- Design the top piece of a vacuum pump's inlet. The suction hose screws into it, a dirt screen sits in it, and a non-return disc seals against its underside.
- Datum: vertical inlet axis, and the joint with the housing below.
- Housing: O-ring 65 × 2 in its top face, in a groove reaching Ø70.4. It is 33 high.
- Under the housing, four M6 threads, 12 deep, at ±30, ±30. They hold both pieces, with screws 60 long.
- Disc: rubber ring to Ø46, pressed up against the joint plane. Inside it a metal lip of Ø36 stands 0.8 above that plane.
- Screen: rim Ø37.6 × 1, cone 25 high, held by a Ø38 snap ring 1.5 thick. It must lift out upward for washing.
- Hose: G1¼ male, stud end 20 long, from above.
- Vacuum inside, moist air, 3,000 a year.

One vertical axis carries everything here, so the flange is a gravity die casting in A356 whose seat, bore and thread are machined about that axis.

The underside is faced flat for both O-ring and valve. A recess Ø41 × 1.5 clears the disc's lip and leaves a ring 2.5 wide over the rubber, up to Ø46. Above it the throat is Ø34, and a ledge at 4 carries the screen in a Ø38 bore with a snap-ring groove.

The G1¼ thread is 22 deep for the 20 mm stud end. Its core of Ø39.25 lets the Ø37.6 screen pass. The Ø56 neck leaves 7 of wall outside the thread.

The foot is 76 square, which covers the O-ring groove. Its corners are cut down to ledges at 17, so a 60 mm screw passes 17 + 33 and keeps 10 in the thread.

CAD program (CadQuery, mm):

```python
"""Inlet flange. Its underside is the check valve's seat."""

from math import radians, tan
import cadquery as cq

DRAFT, CAST_R = 1, 3
DIE_STOCK = 1.5
SMALL_SPOT_D = 12
SMALL_SPOT_DEPTH = 1
CLEAR = {4: 4.5, 5: 5.5, 6: 6.6, 8: 9}
PORT_THREAD, PORT_CORE = (41.91, 2.309), 39.25  # ISO 228 G1 1/4
CLIP_PLAY = 0.1
INLET_SCREWS = [(x, y) for x in (-30, 30) for y in (-30, 30)]
CAP_W, CAP_H, CAP_LEDGE, NECK_D, NECK_H = 76, 25, 17, 56, 35
PORT_L, PORT_RUN_OUT = 22, 4.5  # takes the stud end of ISO 1179, 20 long
THROAT_D, SCREEN_D, SCREEN_AT, SCREEN_T = 34, 38, 4, 1
CLIP_D = 39.2
CLIP_T = 1.5
VALVE_SEAT_D, VALVE_SEAT_DEPTH = 41, 1.5


def pad(at, size, r, amount, draft):
    """A square with round corners, raised from its place with drafted sides."""
    outline = cq.Sketch().rect(size, size).vertices().fillet(r)
    return cq.Workplane("XY", origin=at).placeSketch(outline).extrude(amount, taper=draft)


def port_bore(mouth, end):
    """The bore under a G1 1/4 thread as (length, radius) corners, from its chamfered mouth downward."""
    lead = (PORT_THREAD[0] - PORT_CORE) / 2 + 0.5
    return [(mouth, PORT_CORE / 2 + lead), (mouth - lead, PORT_CORE / 2), (end, PORT_CORE / 2)]


def inlet_flange_bore():
    run_out = NECK_H - PORT_L - PORT_RUN_OUT
    return [*port_bore(NECK_H, run_out), (run_out, SCREEN_D / 2), (SCREEN_AT, SCREEN_D / 2), (SCREEN_AT, THROAT_D / 2),
            (VALVE_SEAT_DEPTH, THROAT_D / 2), (VALVE_SEAT_DEPTH, VALVE_SEAT_D / 2), (0, VALVE_SEAT_D / 2)]


def inlet_flange_casting():
    """Parted on the stock of its underside."""
    top = NECK_H + DIE_STOCK
    corner = (
        pad((CAP_W / 2, CAP_W / 2, CAP_LEDGE + SMALL_SPOT_DEPTH), 32, 8, CAP_H, -2 * DRAFT)
        .faces("<Z").edges().fillet(1.5)
    )
    neck_r = NECK_D / 2 + (top - CAP_H) * tan(radians(2 * DRAFT))
    neck = cq.Workplane("XY", origin=(0, 0, CAP_H)).circle(neck_r).extrude(top - CAP_H, taper=2 * DRAFT)
    casting = (
        pad((0, 0, -DIE_STOCK), CAP_W + 1, 8, CAP_H + DIE_STOCK, 1.5 * DRAFT)
        .union(neck)
        .edges().filter(lambda e: abs(e.Center().z - CAP_H) < 0.001).fillet(CAST_R)
        .faces(">Z").edges().fillet(CAST_R)
    )
    for k in range(len(INLET_SCREWS)):
        casting = casting.cut(corner.rotate((0, 0, 0), (0, 0, 1), k * 360 / len(INLET_SCREWS)))
    core = (
        cq.Workplane("XY", origin=(0, 0, -DIE_STOCK))
        .circle(THROAT_D / 2 - DIE_STOCK)
        .extrude(top + DIE_STOCK, taper=-3 * DRAFT)
    )
    return casting.cut(core)


faced = cq.Workplane("XY").rect(2 * CAP_W, 2 * CAP_W).extrude(NECK_H)
screw_holes = cq.Workplane("XY").pushPoints(INLET_SCREWS).circle(CLEAR[6] / 2).extrude(CAP_H)
spots = (
    cq.Workplane("XY", origin=(0, 0, CAP_LEDGE))
    .pushPoints(INLET_SCREWS).circle(SMALL_SPOT_D / 2).extrude(CAP_H)
)
bore = (
    cq.Workplane("XZ")
    .polyline([(r, z) for z, r in [(NECK_H, 0), *inlet_flange_bore(), (0, 0)]]).close()
    .revolve(360, (0, 0, 0), (0, 1, 0))
)
clip_groove = (
    cq.Workplane("XY", origin=(0, 0, SCREEN_AT + SCREEN_T))
    .circle(CLIP_D / 2).extrude(CLIP_T + CLIP_PLAY)
)
thread = cq.Workplane("XY", origin=(0, 0, NECK_H)).circle(PORT_THREAD[0] / 2).extrude(-PORT_L)

result = (
    inlet_flange_casting()
    .intersect(faced)
    .cut(screw_holes)
    .cut(spots)
    .cut(bore)
    .cut(clip_groove)
    .cut(thread)
)
```
